Side forces on an AGV's lifting deck go into two upright guides, each pressed at its top into a socket on the deck and sliding in a fixed polymer-lined bush for 20 mm. With the deck down, the socket spans 268 to 292 mm above the floor and the bush 200 to 238; the deck then rises 50 mm. On one side, two proximity switches with 12 mm faces look at the guide from 2 mm away, at heights 146 and 186. The lower must see it when the deck is down, and the upper must lose it when the deck is up. One guide may have to take 625 N alone. Make 400 a year, for dry indoor use.

A polymer-lined bush wants a hard, smooth partner, and 20 mm hardened and ground shafting is sold ready to h6. It only has to be cut and given its ends.

The switches set the length. At 152 mm, flush with the socket's top, the rod ends 140 mm above the floor with the deck down, so it covers the lower switch's face. With the deck up it ends at 190, above the middle of the upper one. It still passes right through the bush, whose lower end is at 200.

Raised, the socket's mouth stands 99 mm above the bush's middle. Then 625 N gives 62 N m, or 79 MPa in a 20 mm rod. Both ends taper by 1.5 mm over 4 mm: the upper one starts the press fit, the lower one finds the bush.

The model, in CadQuery:

```python
"""Guide rod. Both ends have a lead-in: the upper one is pressed into its socket.

The origin lies at the middle of its lower end, ROD_Z above the floor with the deck down.
"""

import cadquery as cq

HEIGHT = 300
DECK_T = 5
FRAME_TOP = HEIGHT - DECK_T
TUBE_R = 3
ROD_D = 20
ROD_Z = 140
ROD_LEAD = (1.5, 4)
ROD_L = FRAME_TOP - TUBE_R - ROD_Z

r, (taper, lead) = ROD_D / 2, ROD_LEAD
bar = (
    cq.Workplane("XZ")
    .polyline([(0, 0), (r - taper, 0), (r, lead), (r, ROD_L - lead), (r - taper, ROD_L), (0, ROD_L)])
    .close()
    .revolve(360, (0, 0), (0, 1))
)

result = bar
```
